We need a closure for the underside of a robot's base, 5,000 a year. It keeps dust and splashes out of the space where the supply cable's plugs lie. A fitter takes it out from below to reach them, and puts it back by hand.

The base has a round recess, 109 mm in diameter and 8 mm deep from the mounting face, with a 1 mm chamfer at its mouth. It ends at a ledge round a 106 mm opening. Wires hang to within 15 mm of the ledge. Nothing may stand out past the mounting face, which is bolted flat to a pedestal. There is no load except the fitter's pull. Expect some oil.

The plug has to seal, hold and come out again without screws, so I make it of NBR, which bears oil, and let it grip by its own squeeze. It is 110 mm across for the 109 mm recess, 0.5 mm oversize all round. A 1 mm chamfer on the leading edge starts it in.

It is 7 mm high. Pushed against the ledge, its rim stays 1 mm behind the mounting face. The middle doesn't stay flat: 1 mm of squeeze across so thin a disc domes it by about 6 mm. Domed outward, it would put the stub some 5 mm past the mounting face. So the fitter presses the middle inward before the base is bolted down; it then domes into the base, and leaves about 9 mm to the wires. The disc is 3 mm thick with a 3 mm skirt; the hollow between skirt and centre lets the skirt give as it goes in, and saves rubber.

A 6 mm stub in the middle, 4 mm high and level with the skirt's edge, gives pliers a hold. Its root has a 1 mm radius against tearing. The hollow opens toward one side with slight draft, so a simple compression mould that parts at the open rim makes it.

The part in FreeCAD (millimetres):

```python
"""Base plug. Closes the base from below; it is pulled out by its stub.
z points up into the base; z = 0 is the skirt's edge, 1 mm inside the mounting face."""

import math

import FreeCAD as App
import Part
from FreeCAD import Vector

PLUG_R = 54.5
PLUG_H = 7
PLUG_WALL = 3
PLUG_SQUEEZE = 0.5


def section(points):
    """Half section through (r, z) points. A third number rounds that corner, or chamfers it if it is negative."""
    vertices = [Vector(p[0], 0, p[1]) for p in points]
    corners = []
    for i, p in enumerate(points):
        corner = vertices[i]
        if len(p) == 2:
            corners.append((corner, corner, None))
            continue
        size = p[2]
        back = (vertices[i - 1] - corner).normalize()
        ahead = (vertices[(i + 1) % len(vertices)] - corner).normalize()
        if size > 0:
            half = back.getAngle(ahead) / 2
            reach = size / math.tan(half)
            start, end = corner + back * reach, corner + ahead * reach
            middle = corner + (back + ahead).normalize() * (size / math.sin(half) - size)
            edge = Part.Arc(start, middle, end).toShape()
        else:
            start, end = corner - back * size, corner - ahead * size
            edge = Part.makeLine(start, end)
        corners.append((start, end, edge))

    edges = []
    for i, (start, end, edge) in enumerate(corners):
        edges.append(Part.makeLine(corners[i - 1][1], start))
        if edge:
            edges.append(edge)
    return Part.Face(Part.Wire(edges))


r, stub, floor = PLUG_R + PLUG_SQUEEZE, 3, PLUG_H - PLUG_WALL
plug = section([(0, 0), (stub, 0), (stub + 0.2, floor, 1), (r - PLUG_WALL - 0.2, floor, 1), (r - PLUG_WALL, 0), (r, 0), (r, PLUG_H, -1), (0, PLUG_H)]).revolve(Vector(0, 0, 0), Vector(0, 0, 1), 360)

result = plug
Part.show(result)
```
